A servo motor's rotor has to be closed at both ends of its magnet core and corrected for balance there by removing metal. The rotor weighs 0.9 kg and turns at up to 6000 rpm. On the shaft's axis, the piece must pass over a knurled seat up to 24.2 mm across and, at the front, rest against a collar 26 mm across. It lies inside a thin sleeve with a 45.6 mm bore. The magnets butt against it between radii 19.6 and 22.7 mm and must not lose flux through it; inside them is the iron core. Two go into each motor, 80,000 a year.

Steel would short the magnets' field at their ends, so the ring is brass C260, which is also dense enough to give weight to remove. It is a plain washer, with bore and outside cut in one compound die so that they run true to each other, then tumbled.

The outside is 45.4 mm, which leaves 0.1 mm all round for adhesive in the sleeve and covers the magnets' ends fully. The 24.25 mm bore clears the knurl and still overlaps the 26 mm collar by 0.9 mm all round.

The thickness of 1.5 mm is set by balancing. A 3 mm hole drilled through at radius 17 mm, clear of the magnets, removes 0.09 g, or 1.5 g mm. Grade G2.5 at 6000 rpm allows this rotor 4 µm x 900 g = 3.6 g mm in all, so one hole is a fine enough step, and there is room for many.

The model, in build123d:

```python
"""Balance ring. Closes the core's end; drilled as needed when the rotor is balanced"""

from build123d import *

CORE_SEAT_D = 24
ROTOR_D = 46
SLEEVE_T = 0.2
BOND = 0.1
BALANCE_T = 1.5
BALANCE_D, BALANCE_BORE = ROTOR_D - 2 * (SLEEVE_T + BOND), CORE_SEAT_D + 0.25     # it passes over the knurl
outside = BALANCE_D
bore = BALANCE_BORE
length = BALANCE_T

with BuildPart() as part:
    with BuildSketch():
        Circle(outside / 2)
        Circle(bore / 2, mode=Mode.SUBTRACT)
    extrude(amount=length)

result = part.part
```
